Job: the right upright of a display case's front frame. It carries a glazed door on its inner edge and a glued-on pilaster, up to 100 mm wide, on its face.

Measure out from the door opening's edge and up from the case's underside. The case is 1,003 mm high, and its 18 mm side has its outer face at 126 mm. A rail 18 mm high meets the edge at the bottom, another from 832 to 896 mm. Both are 22 mm thick.

The door leaves a 3 mm gap. Its butt hinges are 80 mm long, centred at 121 and 729 mm. The leaves are 1.5 mm thick and reach 25 mm from the pin, the knuckle is 7 mm, and the pin stands 3.5 mm in front of the frame. Each leaf has three 4 x 25 screws, 12.4, 16.4 and 12.4 mm from the pin, 30 mm apart. A cornice in front is screwed on from inside at 976 mm, with 4 x 40 screws.

A careless pull on the fully open door can draw the lower hinge off with 1,170 N. 200 a year, painted.

The hinge screws decide the material. The pull acts at the pin, so the leaf pries about its rear edge, 25 mm away, and the screws stand only 12.6, 8.6 and 12.6 mm from that edge. Shared evenly, each takes 1,170 x 25 / 33.8 = 865 N. Beech holds a 4 mm screw with 16 mm of thread in it to about 2,800 N, so I use beech, 126 x 1,003 x 22 mm, and give them 2.8 mm pilot holes 24 mm deep.

Half of what the 7 mm knuckle exceeds the 3 mm gap by is 2 mm, so each leaf is let in by 2 mm. The recesses run through the whole thickness. The leaf covers 21.5 of the 22 mm anyway, and the cutter leaves no corners to clean.

Dowels do the rest. Three holes in the back, 12 mm deep, sit over the middle of the case's side. Three in the inner edge, 21 mm deep, take the rails: one at the bottom and two at the higher top rail, which keep it from twisting. Two countersunk holes from behind, 27 and 77 mm out, pass the cornice's screws.

It is sawn and routed, with the dowel holes drilled in a jig.

The model, in OpenSCAD:

```openscad
// Right upper stile, lying on its back: x runs out from the door opening's edge, y up from the case's underside, z out of the frame's face.

$fn = 96;
eps = 0.01;

PANEL_T = 18;
FRAME_T = 22;
FIT = 0.2;  // play of a hinge leaf in its recess, lengthwise
DOWEL_D = 8;
DOWEL_FACE = 12;
DOWEL_END = 21;
DOWEL_IN = 50;  // first dowel or screw from a panel's corner
SCREW_CASE = [4, 40];  // wood screws
SCREW_HINGE = [4, 25];
CAP = [[2, 0], [2, 3], [8, 9, 8], [8, 12], [12, 12], [12, 18]];  // the architrave's cap, which also runs along the sides
FASCIA = [[3, 0], [3, 2], [13, 6, 16], [13, 26]];  // the band under the cap, across the front only
CAPITAL = [[0.5, 0], [0.5, 6, -3], [0, 6], [0, 24], [3, 27, -3], [3, 29], [6, 32, -3], [6, 34], [3, 37, -3], [0, 37], [0, 50],
           [0.5, 50], [0.5, 55, -2.5], [0, 55], [0, 96], [2, 96], [2, 100]];
PEDESTAL = [[12, 0], [12, 18], [8, 22, -4], [4, 22], [4, 29], [7, 32, -3], [7, 35], [4, 38, -3], [2, 38], [2, 44], [4, 44],
            [4, 50], [1, 53, -3]];

function top(profile) = profile[len(profile) - 1][1];

SEAT = 8;
OPENING_H = 814;
UPPER_W = 908;
UPPER_H = 1003;
SHAFT_H = 692;
FRIEZE_H = 50;
SHAFT_Z = SEAT + top(PEDESTAL);
FASCIA_Z = SHAFT_Z + SHAFT_H + top(CAPITAL);
CAP_Z = FASCIA_Z + top(FASCIA);
FRIEZE_Z = CAP_Z + top(CAP);
CORNICE_Z = FRIEZE_Z + FRIEZE_H;
CORNICE_SCREW_UP = 29;
CORNICE_SCREW_XS = [355, 405];
POST_W = 20;
TOP_RAIL_DOWELS = [16, 48];
TOP_RAIL_Z = PANEL_T + OPENING_H;
DOOR_W = 312;
DOOR_GAP = 3;
DOOR_X = POST_W / 2 + DOOR_GAP;
DOOR_H = OPENING_H - 2 * DOOR_GAP;
OPENING_W = 2 * (DOOR_X + DOOR_W + DOOR_GAP);
HINGE_IN = 100;
HINGE_L = 80;
HINGE_T = 1.5;
HINGE_K = 7;
HINGE_YS = [HINGE_IN, DOOR_H - HINGE_IN];
HINGE_HOLES = [[12.4, -30], [16.4, 0], [12.4, 30]];  // from its pin and along it
RECESS = (HINGE_K - DOOR_GAP) / 2;  // depth to which each leaf is let in

function spread(length) = [DOWEL_IN, length / 2, length - DOWEL_IN];

module stile(width, height, rail_dowels) {
    difference() {
        cube([width, height, FRAME_T]);

        // face dowels
        for (y = spread(height))
            translate([width - PANEL_T / 2, y, -eps])
                cylinder(h = DOWEL_FACE + eps, d = DOWEL_D);

        // end dowels
        for (y = rail_dowels)
            translate([-eps, y, FRAME_T / 2])
                rotate([0, 90, 0])
                    cylinder(h = DOWEL_END + eps, d = DOWEL_D);
    }
}

// Recesses and pilot holes in the edge at x = 0, for a door that begins at y.
module hinge_recesses(y) {
    d = SCREW_HINGE[0];
    length = SCREW_HINGE[1];

    for (h = HINGE_YS) {
        translate([-eps, y + h - (HINGE_L + FIT) / 2, -eps])
            cube([RECESS + eps, HINGE_L + FIT, FRAME_T + 2 * eps]);

        // pilots, to the whole millimetre
        for (hole = HINGE_HOLES)
            translate([RECESS - eps, y + h + hole[1], FRAME_T + HINGE_K / 2 - hole[0]])
                rotate([0, 90, 0])
                    cylinder(h = floor(length - HINGE_T + 1) + eps, d = 0.7 * d);
    }
}

// Through hole with a 90 degree countersink in the face at z = 0.
module screw_hole(screw_d) {
    translate([0, 0, -eps]) {
        cylinder(h = FRAME_T + 2 * eps, d = screw_d + 0.5);
        cylinder(h = screw_d + eps, r1 = screw_d + eps, r2 = 0);
    }
}

difference() {
    stile((UPPER_W - OPENING_W) / 2, UPPER_H,
          concat([PANEL_T / 2], [for (y = TOP_RAIL_DOWELS) TOP_RAIL_Z + y]));

    hinge_recesses(PANEL_T + DOOR_GAP);

    for (x = CORNICE_SCREW_XS)
        translate([x - OPENING_W / 2, CORNICE_Z + CORNICE_SCREW_UP, 0])
            screw_hole(SCREW_CASE[0]);
}
```
